Two thin arms fork out from the front of a dental robot. This one carries the mouth mirror's holder. Please design it; 30 a year.

Datum: the floor of the fork's bore, Ø8.05 and 12 deep. An M4 screw presses from the side, 4.5 mm from the floor. The holder's clamp has an Ø8.03 bore and a Ø3 cross pin, 6 mm from the arm's far end. The centre line runs straight for 37 mm to a corner, turns 14.5°, and ends 100 mm beyond it.

Seen along the arm, the fork's screw stands 27° out of the plane of the bend, measured from the bend's inner side. The pin lies 11° out of that plane, toward the same side. Holder, mirror and a patient's push give 4.5 Nm of bending at the fork and 2.5 Nm of twist at the clamp. It is wiped with disinfectant.

Ø8 bright bar in 304 fits both bores as bought, so only the ends need work. At the fork's mouth 4.5 Nm bends it with 4,500 / 50.3 = 89 MPa, well within what annealed 304 bears. A tube with a 1 mm wall would save about 30 of its 54 g but would dent under the screw and the pin.

The bend has a 24 mm radius at the centre line, three diameters, which keeps the bar round. It is cold bent, and both ends are chamfered by 0.5 mm so that they enter their bores.

Friction alone shouldn't set the holder's angle. Under the fork's screw is a flat, 0.8 mm deep and 6 mm long, so the arm goes back in the same position after service. At the other end a reamed Ø3 hole takes the cross pin. The pin carries the twist: 2.5 Nm over 8 mm is about 310 N at each side, or 44 MPa.

The flat is milled after bending. The hole is then reamed in a jig that holds the rod by that flat, which fixes the angle between them.

CAD program (FreeCAD, mm):

```python
"""Mirror rod. The origin is the bend's corner; the floor of the fork's bore is at x = -37.

ROD_ROOT (that floor), ROD_BEND_AT and FORK_SCREW_Z are measured from the robot's elbow; only their differences count here.
"""

import math
import FreeCAD as App
import Part
from FreeCAD import Vector

ROD_D = 8
ROD_ROOT = 144
ROD_BEND_AT = 181
ROD_RADIUS = 24
ROD_FLAT = (0.8, 6)                                 # depth and length, under the fork's screw
ROD_PIN_D, ROD_PIN_AT = 3, 6                        # a cross pin, this far from a rod's end, clocks its clamp block and carries the torque
RODS = {"mirror": (14.5, 100), "suction": (22, 121)}  # bend, length beyond it
HOLDER_POSE = {"mirror": (-1, 153, 11, -36, -26.5, -90), "suction": (1, 40.5, 104.5, 4, -29.5, 0)}  # side, rod, block, roll, knuckle, clamp
X, Z = Vector(1, 0, 0), Vector(0, 0, 1)


def polar(r, angle, z=0):
    return Vector(r * math.cos(math.radians(angle)), r * math.sin(math.radians(angle)), z)


def bent_path(first, angle, radius, last):
    """A centre line that comes along x, and turns toward y round the origin; first and last are measured from that corner."""
    tangent = radius * math.tan(math.radians(angle / 2))
    start, end = Vector(-tangent, 0, 0), polar(tangent, angle)
    middle = Vector(-tangent, radius, 0) + polar(radius, angle / 2 - 90)
    return Part.Wire([
        Part.LineSegment(Vector(-first, 0, 0), start).toShape(),
        Part.Arc(start, middle, end).toShape(),
        Part.LineSegment(end, polar(last, angle)).toShape(),
    ])


FORK_SCREW_Z = ROD_ROOT + 4.5


def flat_turn(tool):
    """The turn about a rod that brings its flat to the top."""
    side, rod_turn = HOLDER_POSE[tool][:2]
    return rod_turn + 90 * side


def rod_pin(tool):
    """The cross pin's place in a rod; it lies along y."""
    angle, length = RODS[tool]
    turn = App.Rotation(Z, angle) * App.Rotation(X, HOLDER_POSE[tool][2])
    return App.Placement(polar(length - ROD_PIN_AT, angle), turn)


tool = "mirror"

angle, length = RODS[tool]
path = bent_path(ROD_BEND_AT - ROD_ROOT, angle, ROD_RADIUS, length)
profile = Part.Wire(Part.makeCircle(ROD_D / 2, Vector(ROD_ROOT - ROD_BEND_AT, 0, 0), X))
part = path.makePipeShell([profile], True, False)
part = part.makeChamfer(0.5, [e for f in part.Faces if isinstance(f.Surface, Part.Plane) for e in f.Edges])

flat = Part.makeBox(ROD_FLAT[1], ROD_D, 2 * ROD_FLAT[0],
                    Vector(FORK_SCREW_Z - ROD_BEND_AT - ROD_FLAT[1] / 2, -ROD_D / 2, ROD_D / 2 - ROD_FLAT[0]))
flat.rotate(Vector(0, 0, 0), X, -flat_turn(tool))

pin = Part.makeCylinder(ROD_PIN_D / 2, ROD_D + 1, Vector(0, -(ROD_D + 1) / 2, 0), Vector(0, 1, 0))
pin = pin.transformed(rod_pin(tool).toMatrix())

result = part.cut(flat).cut(pin)
Part.show(result)
```
